- Holds two lead batteries down in the tub of a mobile glass lifter.
- The batteries stand side by side, each 407 long, 177 wide and 215 mm high, 35 kg. Their poles rise from the top, 168 mm either side of mid-length.
- A chassis plate, 12 mm thick, stands along each outer side. The plates' inner faces are 360 mm apart and their top edges 140 mm above the batteries' base. Each edge has an M6 thread, 20 mm deep, at the batteries' mid-length.
- Vacuum equipment begins 197 mm from the centre line on both sides.
- Load: a jolt of 1 g upward, 690 N, when the machine drops off a kerb.
- Must come off from above with one tool, and keep well away from the poles.
- 150 a year.

One flat bar across both batteries, pulled down by a long screw at each end, is quick to remove from above.

It is 388 mm long. The screws stand 372 mm apart, over the middle of the chassis plates, and the ends stop 3 mm short of the vacuum equipment. At mid-length a 40 mm width keeps its edges more than 130 mm from the poles, so it can't bridge them where it lies.

The jolt spreads over both cases, which take up 354 of the 372 mm between the screws: 690 N x (2 x 372 - 354) mm / 8 = 33.6 Nm. A section of 40 x 8 mm has 427 mm³, so the stress is 79 MPa, and S235 is enough.

The bar is laser-cut with 5 mm corner radii, and the two 6.6 mm holes are drilled. From its top, the screws cross 8 mm of bar and 75 mm of air, so M6 x 100 leaves 17 mm in the thread.

CAD program (CadQuery, mm):

```python
"""Battery bar. Its underside is z = 0, 215 above the batteries' base; y runs across the batteries."""

import cadquery as cq

KEEL_Y = 180
KEEL_T = 12
BATTERY_BAR = (40, 388, 8)

bar = cq.Workplane("XY").box(*BATTERY_BAR, centered=(True, True, False)).edges("|Z").fillet(5)
holes = (
    cq.Workplane("XY")
    .rarray(1, 2 * KEEL_Y + KEEL_T, 1, 2)
    .circle(6.6 / 2)
    .extrude(BATTERY_BAR[2])
)

result = bar.cut(holes)
```
